- Two of these face each other under the steel base of a bench chiller and carry a slide-out air filter by its edges.
- Datum: the filter's centre line and the base's flat underside.
- The filter is a tray 182 mm wide and 6 mm high, about 0.1 kg. A user slides it lengthways by hand and may lean on it a little.
- The tray's air opening reaches 81 mm from the centre line and must stay free.
- Two of the chiller's feet, 25 mm across, stand 119.5 mm behind the centre line and 90 mm either side of mid-width.
- Nothing may hang more than 11 mm below the base, where the cover's edge ends.
- Dusty room air and occasional drips.
- 4,000 a year.

A Z section does the whole job with two bends: one flange to fix, one web to guide, one ledge to carry. I make it from 1 mm galvanised DX51D, which needs no paint against drips. The section is the same along its length, so one part turned round serves both sides.

The upper flange is 14.5 mm wide and gives room for spot welds to the base. The web stands 92 mm from the centre line, 1 mm beside the tray. The ledge's top lies 7 mm below the base, which leaves 1 mm above the tray, so it slides without rattling far.

The ledge ends 83.5 mm from the centre line. It carries 7.5 mm of the tray's edge and stays 2.5 mm clear of the air opening. The rail hangs 8 mm down in all. At 150 mm long, it stays 7 mm clear of the feet.

The part in CadQuery (millimetres):

```python
"""Filter rail."""

import cadquery as cq

THIN = 1
FILTER_W = 182
RAIL_L = 150
RAIL_DROP = 7

# centre lines of the sheet
y, top, low = (FILTER_W + THIN) / 2 + 1, -THIN / 2, -RAIL_DROP - THIN / 2
half = THIN / 2

# corners on the outside and the inside of the two bends
outer = [(y - half, top + half), (y + half, low - half)]
inner = [(y + half, top - half), (y - half, low + half)]


def bend_edges(corners):
    """Selector for the edges along the rail at two corners of its profile."""
    first, second = [cq.selectors.NearestToPointSelector((0, *p)) for p in corners]
    return first + second


result = (
    cq.Workplane("YZ")
    .polyline([
        (y + 14, top + half),
        outer[0],
        inner[1],
        (y - 9, low + half),
        (y - 9, low - half),
        outer[1],
        inner[0],
        (y + 14, top - half),
    ])
    .close()
    .extrude(RAIL_L / 2, both=True)
    .edges("|X").edges(bend_edges(outer)).fillet(2 * THIN)
    .edges("|X").edges(bend_edges(inner)).fillet(THIN)
)
```
